Two people carry our boat, one of them by a round bar across the stern. This piece holds the bar's starboard end. It should also offer a place to make fast a 10 mm line.

Datum: on the stern's face, in line with the bar's end and midway between two M5 threads. Measure x aft, y inboard, z up. The threads are at y = 21.5, z = ±8. The bar is 14 mm thick; its axis is at x = 22, z = 62, and its end face at y = 0 has an M5 thread.

A foam fender ends at y = -4.5, so nothing may pass that beside it, from z = -28 to 20. Above z = 20 the stern leans forward and gives a foot no support. At z = -16 its face ends, and below that the hull lies about 6 mm further in.

Lifting puts 300 N on the bar, half of it here. Salt water, wet hands. One per boat, 150 boats a year.

The bar's end wants a face across it, and the screws want a face on the stern: two faces at right angles. One bend in 4 mm stainless 316 sheet gives both, without a weld to corrode.

The upright stands outboard of the bar, from y = 0 to -4, just clear of the fender. The foot turns inboard to the two M5 screws. It is 41 mm high, from z = -24 to 17, and the inside bend radius equals the sheet's thickness. Its lowest 8 mm hang free below the stern's face; a lift presses the foot's upper edge against the stern, so they need no support there.

The 150 N pull acts 22 mm off the stern, so it twists the foot with 3.3 N m. Over 41 x 4 mm that is 3 x 3,300 / (41 x 16) = 15 MPa. The screws' 16 mm pitch takes the sideways lever of 21.5 mm with about 200 N on each.

Above the bar the 26 mm wide upright ends in a round eye with a 14 mm hole, which passes the 10 mm line easily.

Sheet is sharp where it is cut. Left square, the upright's lower corner would stand 35 mm off the stern, where it could cut wet hands and shins, and a sharp rim in the eye would chafe the line. So that corner is rounded to 8 mm, both rims of the eye to 1 mm, and all other edges are broken by 0.5 mm.

The model, in CadQuery:

```python
"""Starboard bracket. x runs forward here, against the brief's, so the bracket lies at negative x; y and z are the brief's."""

import math

import cadquery as cq

SIDES = (1, -1)
BAR_Y = 217.5
BAR_Z = 262
BAR_AFT = 22
EYE_Z = 277
EYE_D = 14
BRACKET_SHEET, BRACKET_Z, BRACKET_FOOT, BRACKET_SCREW_Y, BRACKET_PITCH = 4, 200, 36, 196, 16


def creases(shape):
    """The sharp edges of a shape."""
    sharp = []
    for edge in shape.Edges():
        middle = edge.positionAt(0.5)
        normals = [face.normalAt(middle) for face in shape.Faces() if any(edge.isSame(e) for e in face.Edges())]
        if math.degrees(normals[0].getAngle(normals[-1])) > 20:
            sharp.append(edge)
    return sharp


def make_port_bracket():
    """Bent from sheet: a foot on the transom, and an upright with the bar's screw and a towing eye."""
    t, low, high = BRACKET_SHEET, -24, 17
    bend = (
        cq.Workplane("XY", origin=(0, 0, low))
        .moveTo(-2 * t - 1, t)
        .lineTo(-2 * t, t)
        .tangentArcPoint((0, -t), relative=False)
        .lineTo(0, t - BRACKET_FOOT)
        .lineTo(-t, t - BRACKET_FOOT)
        .lineTo(-t, -t)
        .tangentArcPoint((-2 * t, 0), relative=False)
        .lineTo(-2 * t - 1, 0)
        .close()
        .extrude(high - low)
    )
    eye = EYE_Z - BRACKET_Z
    plate = (
        cq.Workplane("XZ")
        .moveTo(-BAR_AFT + 13, low)
        .lineTo(-BAR_AFT + 13, eye)
        .threePointArc((-BAR_AFT, eye + 13), (-BAR_AFT - 13, eye))
        .lineTo(-BAR_AFT - 13, low + 2 * t)
        .tangentArcPoint((-BAR_AFT - 13 + 2 * t, low), relative=False)  # the corner that hands and shins meet
        .close()
        .moveTo(-BAR_AFT, eye)
        .circle(EYE_D / 2)
        .moveTo(-BAR_AFT, BAR_Z - BRACKET_Z)
        .circle(2.75)
        .extrude(-t)
    )
    screws = (
        cq.Workplane("YZ")
        .pushPoints([(BRACKET_SCREW_Y - BAR_Y, end * BRACKET_PITCH / 2) for end in SIDES])
        .circle(5.5 / 2)
        .extrude(2 * t, both=True)
    )
    bracket = (
        bend.union(plate)
        .cut(screws)
        .edges(cq.selectors.NearestToPointSelector((-2 * t - 1, t / 2, high)))
        .fillet(0.5)  # the inside corner over the bend, so that the broken edges run on round it
        .edges("%CIRCLE")
        .filter(lambda e: abs(e.radius() - EYE_D / 2) < 0.01)
        .fillet(1)  # the eye's rims, for the line
    )
    return bracket.newObject(creases(bracket.val())).chamfer(0.5)


result = make_port_bracket().mirror("XZ")
```
